A wooden fork holds the neck of a lute on its stand, and the neck's finish must not rest against lacquered wood. Design the lining.

From the bottom of the gap, the fork's prongs reach 54 mm forward. The gap is 45 mm wide with a round bottom of 22.5 mm radius. The fork is 38 mm high; its edges are rounded by 5 mm and the prong tips by 7 mm. The neck is 32 mm wide and 33 mm deep, with a round back. It needs at least 3 mm of free play on each side, so that it lifts out easily.

The neck leans on the lining with a few newtons, and with 22 N at most if the instrument is put back carelessly. One per stand, 100 a year.

One strip of 2 mm felt lines the whole gap, so there is no seam where the neck rests. It leaves 45 − 4 = 41 mm, or 4.5 mm of play on each side of the neck. Felt of 4 mm would leave only 2.5 mm.

The strip is cut flat from sheet, bent round the bottom and glued. Its straight legs are 28 mm long and end 3.5 mm short of the prong tips, where the wood is already rounding away. Along its middle the strip measures π × 21.5 + 2 × 28 = 124 mm.

It is 30 mm wide. The fork's flat inner face is 38 − 10 = 28 mm high, so the felt covers it and laps 1 mm on to each rounded edge, where the wood has fallen away by only 0.1 mm.

CAD program (OpenSCAD, mm):

```openscad
// Fork felt.

$fn = 96;

FELT_T = 2;
FORK_FELT_W = 30;
FORK_GAP = 45;
FORK_DEEP = 54;
FORK_TIP = 7;
FELT_LEG = FORK_DEEP - FORK_GAP / 2 - FORK_TIP / 2;

outer = FORK_GAP / 2;
y = -FORK_GAP / 2;
inner = outer - FELT_T;

eps = 0.01;

// Round-topped profile: an arc of radius r with straight legs below it
module arch(r, leg) {
    translate([0, y]) {
        circle(r = r);
        translate([-r, -leg])
            square([2 * r, leg]);
    }
}

linear_extrude(height = FORK_FELT_W, center = true)
    difference() {
        arch(outer, FELT_LEG);
        arch(inner, FELT_LEG + eps);
    }
```
